This is the base of a small classroom robot, 2,000 a year; everything else is fixed to it. Datum: middle of the axle line, +x to the tail, sizes in mm.

- Drive units stand on top at y ±26.1. Upright tabs, 10 x 3 in section, come up from below at x -20.5, y ±15.2 and ±37. The lower M3 nuts, on the inner tabs' inward faces, are centred 2.45 above the top surface and need a spanner.
- Skids: 12.8 spigots at (-93, ±41.5), made for a thickness of 3.
- Circuit board: M3 at (-57.8, 27.3); M2 at (-57.4, -27.9) and (-100, ±27.9).
- Cell holder: M3 from below at (-23.1, 0) and (10.1, ±11.5).
- Switch at (22, 0): 3 x 3 knob pointing down, 3 travel along y, M2 screws at y ±7.5.
- Leads: a spare way through the base at x -43.8, for plugs up to 6 x 3.4.
- Wheels turn beyond |y| = 42 for |x| < 33.
- A hand may press with 20 N between axle and skids.
- Largest part our moulding press takes: 80 long.

Every interface is a hole or slot square to one flat face, so I laser-cut the piece from 3 mm acrylic. At 153 mm long it would not fit the press anyway.

The body is 74 mm wide to pass between the wheels. Two round ears widen it to 105 mm around the skid holes, which are 13.0 mm. The inner tabs get slots of 10.4 x 3.4 mm. The outer tabs stand on the plate's edge, so they get notches 1.7 mm deep. The lower nuts would foul the top surface, so a 14 x 9.5 mm window opens into each inner slot and also admits the spanner.

M3 holes are 3.4 mm and M2 holes 2.4 mm. The knob's opening is 4 x 7 mm.

A 44 x 3.6 mm cross slot at x -43.8 leaves a 15 mm strip on each side. There 20 N gives 463 N mm. If one strip takes it all, the stress is 463 / 22.5 = 21 MPa, about a third of acrylic's strength.

The part in build123d (millimetres):

```python
"""Chassis plate. x and y are measured from the brief's datum; z = 0 is the plate's underside, 14.2 below the axle line."""

from build123d import *

BOTH = (1, -1)
BOX_HALF_W = 9.4
MOUNT_X = -20.5
GEARBOX_Y = 26.1
SHEET, SHEET_M3_HOLE, SHEET_M2_HOLE = 3.0, 3.4, 2.4
PLATE_HALF_W, NOSE_X, TAIL_X, TAIL_FROM, TAIL_CORNER_R = 37.0, -105.0, 48.0, 36.0, 20.0
PLATE_EAR_R, PLATE_EAR_Y = 12.5, 40.0
SKID_X = -93.0
SKID_Y = 41.5
SKID_HOLE = 13.0
CABLE_SLOT_X, CABLE_SLOT_W, CABLE_SLOT_L = -43.8, 3.6, 44.0
TAB_W = 10.0
TAB_PLAY = 0.4
NUT_WINDOW_W, NUT_WINDOW_L = 14.0, 9.5  # room for the lower nut and its spanner
SWITCH_X, SWITCH_HOLES, SWITCH_TRAVEL = 22.0, 15.0, 3.0  # on the plate, under the holder; its knob points down, inside the wheels' circle
SWITCH_KNOB = 3.0
BAY_PITCH = 15.6
HOLDER_X = -5.5
POSTS = ((-17.6, 0), (BAY_PITCH, -11.5), (BAY_PITCH, 11.5))
BOARD_SCREW = (-57.8, 27.3)
BOARD_SPACERS = ((-57.4, -27.9), (-100.0, -27.9), (-100.0, 27.9))


def plate_outline():
    with BuildSketch() as sketch:
        with BuildLine():
            Polyline((TAIL_FROM, PLATE_HALF_W), (NOSE_X, PLATE_HALF_W), (NOSE_X, -PLATE_HALF_W), (TAIL_FROM, -PLATE_HALF_W))
            ThreePointArc((TAIL_FROM, -PLATE_HALF_W), (TAIL_X, 0), (TAIL_FROM, PLATE_HALF_W))
        make_face()
        fillet(sketch.vertices().group_by(Axis.X)[-1], TAIL_CORNER_R)
        with Locations((NOSE_X + PLATE_EAR_R, 0)):
            SlotCenterToCenter(2 * PLATE_EAR_Y, 2 * PLATE_EAR_R, rotation=90)
        fillet([v for v in sketch.vertices() if abs(v.X - NOSE_X - 2 * PLATE_EAR_R) < 0.1 and abs(v.Y) < PLATE_EAR_Y - 1], 1.0)
    return sketch.sketch


inner_tab = GEARBOX_Y - BOX_HALF_W - SHEET / 2
with BuildPart() as plate:
    with BuildSketch():
        add(plate_outline())
        for side in BOTH:
            # A notch for the outer tab, a slot for the inner one
            with Locations(*[(MOUNT_X, side * y) for y in (inner_tab, 2 * GEARBOX_Y - inner_tab)]):
                Rectangle(TAB_W + TAB_PLAY, SHEET + TAB_PLAY, mode=Mode.SUBTRACT)
            with Locations((MOUNT_X, side * (inner_tab - (NUT_WINDOW_L + SHEET) / 2))):
                RectangleRounded(NUT_WINDOW_W, NUT_WINDOW_L, 1.0, mode=Mode.SUBTRACT)
            with Locations((SKID_X, side * SKID_Y)):
                Circle(SKID_HOLE / 2, mode=Mode.SUBTRACT)
        with Locations((CABLE_SLOT_X, 0)):
            SlotOverall(CABLE_SLOT_L, CABLE_SLOT_W, rotation=90, mode=Mode.SUBTRACT)
        with Locations(BOARD_SCREW):
            Circle(SHEET_M3_HOLE / 2, mode=Mode.SUBTRACT)
        with Locations(*BOARD_SPACERS):
            Circle(SHEET_M2_HOLE / 2, mode=Mode.SUBTRACT)
        with Locations((HOLDER_X, 0)), Locations(*POSTS):
            Circle(SHEET_M3_HOLE / 2, mode=Mode.SUBTRACT)
        # The switch's knob, and the two screws of its flange
        with Locations((SWITCH_X, 0)):
            RectangleRounded(SWITCH_KNOB + 1, SWITCH_KNOB + SWITCH_TRAVEL + 1, 0.5, mode=Mode.SUBTRACT)
            with GridLocations(1, SWITCH_HOLES, 1, 2):
                Circle(SHEET_M2_HOLE / 2, mode=Mode.SUBTRACT)
    extrude(amount=SHEET)

result = plate.part
```
